Two of these meet face to face inside a vacuum interrupter, carry 630 A and break up to 20 kA. Three interrupters a product and 2,000 products make 12,000 a year.

- Each is brazed by its back to a copper cup, whose rim is 48 mm outside and 34 mm inside and is cut by six slanted slots, 3 mm wide at the mouth, and to a central steel tube 18 mm outside and 14 mm inside.
- Closed, the faces are pressed together with up to 1,900 N; they meet at speed, 10,000 times.
- Open, they stand 9 mm apart and must hold 75 kV impulse.
- A metal shield of 74 mm bore surrounds them. It narrows to 66 mm, 4 mm behind the lower disc when open; keep at least 8 mm from it.
- The faces must not weld together, and the material must give off no gas in the arc.

Pure copper faces would weld together under fault current. Copper-chromium resists that and still conducts well. It starts as powder, so the disc is pressed to shape and sintered, with little of a costly material cut away. Face and back are then ground, one for contact and the other for the braze.

The diameter is 48 mm, flush with the cup's rim, which leaves 13 mm to the shield beside it and over 9 mm to the narrower part. Thickness is 4 mm. Only a ring 8 mm wide between rim and tube, the 14 mm inside the tube and the 3 mm mouths of the rim's slots are unsupported, so the closing force goes almost straight into the parts behind.

The outer edge of the contact face has a 2 mm radius. A sharp edge would concentrate the field in the open gap. The disc has no hole or slot, so pressing is a simple stroke along its axis.

CAD program (FreeCAD, mm):

```python
"""Contact disc."""

import FreeCAD as App
import Part
from FreeCAD import Vector

CONTACT_D = 48
DISC_T = 4


def make_contact_disc():
    disc = Part.makeCylinder(CONTACT_D / 2, DISC_T)
    top_edge = [e for e in disc.Edges if abs(e.CenterOfMass.z - DISC_T) < 1e-6]
    return disc.makeFillet(2, top_edge)


result = make_contact_disc()
Part.show(result)
```
